One flat part must hold every fixed point of a spring-driven switch mechanism against a 2 mm box wall. 1,000 a year. Positions (y, z) in mm from the lever's hub:

- Hub bush, 40 mm across, with two M5 screws at radius 27, at 50 and -60 degrees, that need threads.
- Posts with 10 mm spigots: (105, 139.7), (-62, 57), (-47.2, -189.2), (-41.4, 7.3), (-70, 120).
- Buffer posts, 13 mm: (16, 159.8), (167, 172).
- 6 mm rivets: (-94, 120), (-94, 3).
- Screws through the wall: 6.3 mm passing on into a panel at (64, -184) and (64, -50); M6 ending here at (64, 102).
- That panel, 2 mm thick at y = 50 to 52, has a tenon standing up from z = 161.

The main spring pushes the third post with 510 N, 15.8 mm off the face. Buffers stop blows of up to 6 J.

The spring pushes between the hub and the third post. If both stand in one stiff plate, that force closes within it and the thin wall only carries the plate. I cut it from 6 mm mild steel, which welds well to the posts and is thick enough for M5 and M6 threads.

The spring pushes 15.8 + 3 = 18.8 mm from the middle of the plate's thickness, which makes 510 x 18.8 = 9,590 Nmm. Across roughly 140 mm of plate at that post, 140 x 6² / 6 = 840 mm³ gives about 11 MPa.

The outline is drawn round the fixed points: a body 402 mm high, with an arm reaching out to the far buffer. Corners have 8 mm radii. Post holes are 10.2 mm, so the spigots drop in for welding. Buffer holes are reamed to 13 mm, as those posts take the blows. A 3 mm slot, open at the top edge, slips over the tenon and locates the panel before its screws go in. Zinc plating follows welding.

The part in FreeCAD (millimetres):

```python
"""Mechanism plate. Its x and y are the brief's y and z, with the hub at (130, 237).
The posts stand on the face at z = 0; the face at z = 6 lies on the wall."""

import FreeCAD as App
import Part
from FreeCAD import Vector
from math import atan2, degrees

Z = Vector(0, 0, 1)


def polar(radius, angle):
    return App.Rotation(Z, angle).multVec(Vector(radius, 0, 0))


def bearing(v):
    return degrees(atan2(v.y, v.x))


T = 2
TOP = 475
CEILING = TOP - T
CLEAR = 6.6
PAN_SCREWS = [(194, 53), (194, 187), (194, 339)]
BAR_T = 6.35
CLIP_HIGH = 48
STAND = 42
BASE_Z = CEILING - STAND
PIVOT = Vector(235, BASE_Z - BAR_T - CLIP_HIGH, 0)
THROW = 33
PAN_Y = 180
PAN_TOP = 398
HUB = Vector(130, 237, 0)
TILT = 20
BUSH_D = 40
BUSH_SCREWS = [polar(27, a) for a in (30, -80)]
LATCH, PLATE_RIVET = Vector(36, 357, 0), (36, 240)
FRAME_T = 6
PLAY = 0.3
PIN_D = 10
DEAD_CENTRE = 36
SPRING_ARM = 292
DRIVER_R, DOG_R, STOP_ANGLE = 56, 42, 170
ABUTMENT = HUB + polar(195, SPRING_ARM - DEAD_CENTRE)
CRANK_ARM, CRANK_EAR, CRANK_BACK = bearing(HUB - PIVOT) - 4, 24, 12  # these place the buffers
BUFFER_D = 40
BUFFER_POST_D = 13
BUFFERS = [
    PIVOT + App.Rotation(Z, CRANK_ARM - THROW).multVec(Vector(80, -CRANK_EAR - BUFFER_D / 2, 0)),
    PIVOT + Vector(62, CRANK_BACK + BUFFER_D / 2 + PLAY, 0),
]
CATCH = HUB + Vector(-62, DRIVER_R + 1, 0)
POSTS = [PIVOT, CATCH, ABUTMENT, HUB + polar(DOG_R, STOP_ANGLE), LATCH + Vector(24, 0, 0)]


def outline(points):
    corners = [Vector(x, y, 0) for x, y in points]
    return Part.Face(Part.makePolygon(corners + corners[:1]))


def holes(plane, points, d, depth=1200):
    """Holes that reach depth / 2 to each side of the plane."""
    return [
        Part.makeCylinder(d / 2, depth, Vector(p[0], p[1], -depth / 2)).transformed(plane.toMatrix())
        for p in points
    ]


XY = App.Placement()

plate = outline([(24, 225), (66, 26), (208, 26), (208, 300), (316, 392), (316, 428), (140, 428), (24, 392)]).extrude(Vector(0, 0, FRAME_T))
plate = plate.makeFillet(8, [e for e in plate.Edges if e.BoundBox.ZLength > FRAME_T / 2])

cuts = holes(XY, [HUB], BUSH_D + 0.2)
cuts += holes(App.Placement(HUB, App.Rotation(Z, TILT)), BUSH_SCREWS, 5)
cuts += holes(XY, POSTS, PIN_D + 0.2)
cuts += holes(XY, BUFFERS, BUFFER_POST_D)
cuts += holes(XY, [LATCH, PLATE_RIVET], 6.2)
cuts += holes(XY, PAN_SCREWS[:2], CLEAR)
cuts += holes(XY, PAN_SCREWS[2:], 6)
cuts.append(Part.makeBox(T + 1, TOP - PAN_TOP + 0.5, FRAME_T, Vector(PAN_Y - 0.5, PAN_TOP - 0.5, 0)))  # takes the pan's tenon

result = plate.cut(cuts)
Part.show(result)
```
